Two of these brace a drone's avionics tray against the frame's front crossbeam, 400 a year. Measure forward from the beam's front face and up from its mid-height. The tray's 3 mm back wall lies on that face, and M5 threads in the beam sit at heights +12 and -12. The tray's floor slopes from -83 mm at the back wall to -76 mm at 85 mm forward; its inside bend radius is 4 mm, and M4 countersunk screws come up through it at 22 and 72 mm forward. Tray, sensors and nose cover weigh about 2 kg, centred some 110 mm forward; allow five times that weight for a hard landing. Electronic boxes leave a lane 26 mm wide, and a few 3 mm leads must cross it.

Five times 2 kg at 110 mm is 10.8 N m, so each rib takes 5.4 N m. I mill an L-shaped gusset from 10 mm 6061, since it needs threads in its edge, which thin sheet can't give.

The upright is 12 mm deep and has two 5.5 mm holes, so that the M5 screws clamp rib and tray wall to the beam together. Its weakest section is across a hole: (10 - 5.5) × 12² / 6 = 108 mm³, which makes 50 MPa.

The foot follows the sloping floor out to 82 mm from the tray's back wall and tapers to 16 mm high, as the moment falls off. Two M4 threads, 11 mm deep, take the floor screws. A bevel at the heel clears the tray's bend. A 20 mm hole through the web lets the leads cross, with at least 8 mm of metal round it.

The part in build123d (millimetres):

```python
"""Nose rib. Forward is -y; the crossbeam's front face lies at y = -195 and its mid-height at z = 0."""

import math
from typing import NamedTuple
from build123d import *

class Bore(NamedTuple):
    """A hole from `at` along `way`. kind: through, ream, seat (flat floor), sunk, tap or tap through."""

    at: tuple
    way: tuple
    d: float
    depth: float
    kind: str = "through"


def cos(degrees):
    return math.cos(math.radians(degrees))


def tan(degrees):
    return math.tan(math.radians(degrees))


def shifted(place, holes):
    """The same holes, seen from outside a placed piece."""
    turn = Location((0, 0, 0), place.orientation)
    return [hole._replace(at=tuple((place * Pos(hole.at)).position), way=tuple((turn * Pos(hole.way)).position)) for hole in holes]


BOTH = (1, -1)
UP = (0, 0, 1)
RIGHT = (-1, 0, 0)
AFT = (0, 1, 0)
FORE = (0, -1, 0)
PITCH = {3: 0.5, 4: 0.7, 5: 0.8, 6: 1, 8: 1.25, 10: 1.5}
CLEAR = {3: 3.4, 4: 4.5, 5: 5.5, 6: 6.6, 8: 9, 10: 11}
LEAD = 0.5  # lead-in of bores and spigots
CROSS_FRONT = 195
RIB_X = 60
NOSE_TAPS = [Bore((x * RIB_X, CROSS_FRONT, z * 12), FORE, 5, 19, "tap") for x in BOTH for z in BOTH]
COVER_WALL = 2.5
FLOOR_LEAN = 5
FLOOR = Pos(0, -305, -79) * Rot(-FLOOR_LEAN, 0, 0)
TRAY_T = 3
TRAY_TOP = 22
NOSE_RIB_T = 10
NOSE_RIB_BACK = 12
NOSE_RIB_TOE = -280
NOSE_RIB_YS = (38, 88)
NOSE_RIB_WAY = (62, 25)


def outline(corners, plane=Plane.XY):
    """A sketch through corners (u, v) or (u, v, radius)."""
    with BuildSketch(plane) as sketch:
        Polygon(*[corner[:2] for corner in corners], align=None)
        for u, v, *radius in corners:
            if radius:
                fillet(sketch.vertices().sort_by_distance((u, v, 0))[0], radius[0])
    return sketch.sketch


def drill(holes):
    """Cuts the holes; reamed holes and seats get a lead-in, blind tapped ones end in the drill's point."""
    cutters = []
    for at, way, d, depth, kind in holes:
        r = d / 2
        if kind == "tap":
            core, floor = r - PITCH[d] / 2, depth + 3 * PITCH[d]
            profile = [(r, -0.1), (r, depth), (core, depth), (core, floor), (0, floor + core * tan(20))]
        elif kind == "sunk":
            head = 1.12 * (d - 0.5) + 0.1
            profile = [(head + 0.1, -0.1), (r, head - r), (r, depth + 0.1), (0, depth + 0.1)]
        else:
            end = depth if kind == "seat" else depth + 0.1
            mouth = [(r + LEAD + 0.1, -0.1), (r, LEAD)] if kind in ("ream", "seat") else [(r, -0.1)]
            profile = [*mouth, (r, end), (0, end)]
        section = Face(Wire.make_polygon([(u, 0, v) for u, v in [(0, -0.1), *profile]]))
        cutters.append(Plane(at, z_dir=way) * Solid.revolve(section, 360, Axis.Z))
    add(cutters, mode=Mode.SUBTRACT)


NOSE_RIB_TAPS = [
    *shifted(FLOOR, [Bore((0, y, COVER_WALL + TRAY_T), UP, 4, 11, "tap") for y in NOSE_RIB_YS]),
    *(Bore((0, -CROSS_FRONT - TRAY_T - NOSE_RIB_BACK, hole.at[2]), AFT, CLEAR[5], NOSE_RIB_BACK) for hole in NOSE_TAPS[:2]),
]
NOSE_RIB_HOLE = shifted(FLOOR, [Bore((NOSE_RIB_T / 2, *NOSE_RIB_WAY), RIGHT, 20, NOSE_RIB_T)])


def floor(y, over=COVER_WALL):
    """The height of a plane that lies so far over the nose's underside."""
    return FLOOR.position.Z + over / cos(FLOOR_LEAN) - (y - FLOOR.position.Y) * tan(FLOOR_LEAN)


# Braces the tray against the crossbeam
back, tray = -CROSS_FRONT - TRAY_T, lambda y: floor(y, COVER_WALL + TRAY_T)
front = back - NOSE_RIB_BACK
corners = [
    (back, TRAY_TOP), (front, TRAY_TOP, 3), (front, -TRAY_TOP, 8), (NOSE_RIB_TOE, tray(NOSE_RIB_TOE) + 16, 5),
    (NOSE_RIB_TOE, tray(NOSE_RIB_TOE)), (back - 6, tray(back - 6)), (back, tray(back) + 6),
]
with BuildPart() as rib:
    extrude(outline(corners, Plane.YZ), amount=NOSE_RIB_T / 2, both=True)
    drill(NOSE_RIB_TAPS + NOSE_RIB_HOLE)

result = rib.part
```
